A quadcopter needs 40,000 of these 2-inch propellers a year, turning anticlockwise seen from above. Each is fitted from below onto a plain 1.5 mm motor shaft that stands 5.0 mm out of a flat seat, and lifts toward that seat. In hover it gives 0.27 N at 23,000 rpm; at full thrust 0.69 N at 37,000 rpm for 5 mN m, and fast flight can bring it near 50,000 rpm. A guard stands 27.3 mm from the axis and is struck often. Apart from edges and small spots, the available moulds fill no section under 0.65 mm.

Thin blades that survive knocks point to moulded nylon. Three blades reach a radius of 25.4 mm, which leaves 1.9 mm to the guard. They are widest, 9.4 mm, at 12 mm radius, and twist from 42 degrees at the hub to 17 at the tip with 4 % of camber. The thickness falls from 1 mm at the root to 0.65 mm, the least that fills.

At 50,000 rpm the outer blade pulls on its root with about 11 MPa, well below what moist nylon bears.

The hub is 6.8 mm across and 5.4 mm long, a little longer than the shaft's free end. A full press fit would depend on a very exact bore. Instead the bore is 1.8 mm with three V-shaped ribs whose crests lie on a 1.4 mm circle and crush on the shaft. They should hold about 25 mN m, five times the full torque. A cone at the top leads the shaft in.

The model, in CadQuery:

```python
"""Propeller anticlockwise. z = 0 is the hub's foot; its top, at z = 5.4, meets the motor's seat."""

import math
import cadquery as cq

DRAFT = 0.7  # degrees, on the hub's outside
SHAFT_D = 1.5
HUB_D, HUB_H = 6.8, 5.4
PROP_BORE, PROP_RIB, PROP_GRIP = 1.8, 0.35, 0.1  # three V ribs in the bore crush on the shaft: about 35 N and 25 mN m of grip, and 6 MPa in the hub
BLADE = [(2.2, 4.4, 42, 1), (5, 5.8, 36, 0.9), (8, 8, 28, 0.8), (12, 9.4, 24, 0.7), (16, 9.2, 21, 0.65), (20, 7.9, 19, 0.65), (23.5, 6.5, 17, 0.65), (24.7, 5.7, 17, 0.65), (25.3, 4.2, 17, 0.65)]
BLADE_Z, BLADE_CAMBER = 2.3, 0.04  # the tips are as thin as the mould fills
BLADE_FORM = [(0, 0.45), (0.1, 0.8), (0.3, 1), (0.7, 1), (0.92, 0.9), (1, 0.5)]  # from the trailing edge: shares of the chord and of the thickness


def polar(radius, angle, x=0, y=0):
    return x + radius * math.cos(math.radians(angle)), y + radius * math.sin(math.radians(angle))


def blade_point(chord, angle, share, lift=0):
    """A point in y and z, so far over the camber line at that share of the chord, for the anticlockwise hand."""
    y, z = polar((share - 0.5) * chord, angle, 0, BLADE_Z)
    return y, z + (4 * BLADE_CAMBER * chord * share * (1 - share) + lift) / math.cos(math.radians(angle))


def blade_section(radius, chord, angle, thick):
    """Thin and cambered."""
    above, below = ([blade_point(chord, angle, share, side * full * thick / 2) for share, full in BLADE_FORM] for side in (1, -1))
    return (
        cq.Workplane("YZ", origin=(radius, 0, 0))
        .moveTo(*above[0])
        .spline(above[1:], includeCurrent=True)
        .lineTo(*below[-1])
        .spline(below[-2::-1], includeCurrent=True)
        .close()
        .val()
    )


def make_propeller_anticlockwise():
    crest = (SHAFT_D - PROP_GRIP) / 2
    blade = cq.Workplane(obj=cq.Solid.makeLoft([blade_section(*row) for row in BLADE]))
    propeller = cq.Workplane("XY").circle(HUB_D / 2).extrude(HUB_H, taper=DRAFT)
    for angle in (0, 120, 240):
        propeller = propeller.union(blade.rotate((0, 0, 0), (0, 0, 1), angle))
    ribs = cq.Workplane("XY").polarArray(crest + PROP_RIB, 0, 360, 3).polygon(4, 2 * PROP_RIB).extrude(HUB_H)
    bore = cq.Workplane("XY").circle(PROP_BORE / 2).extrude(HUB_H).cut(ribs)
    lead_in = cq.Solid.makeCone(crest - 0.1, PROP_BORE / 2 + 0.2, 0.7, pnt=cq.Vector(0, 0, HUB_H - 0.7))  # lead-in for the 1.5 mm shaft
    return propeller.cut(bore).cut(cq.Workplane(obj=lead_in))


result = make_propeller_anticlockwise()
```
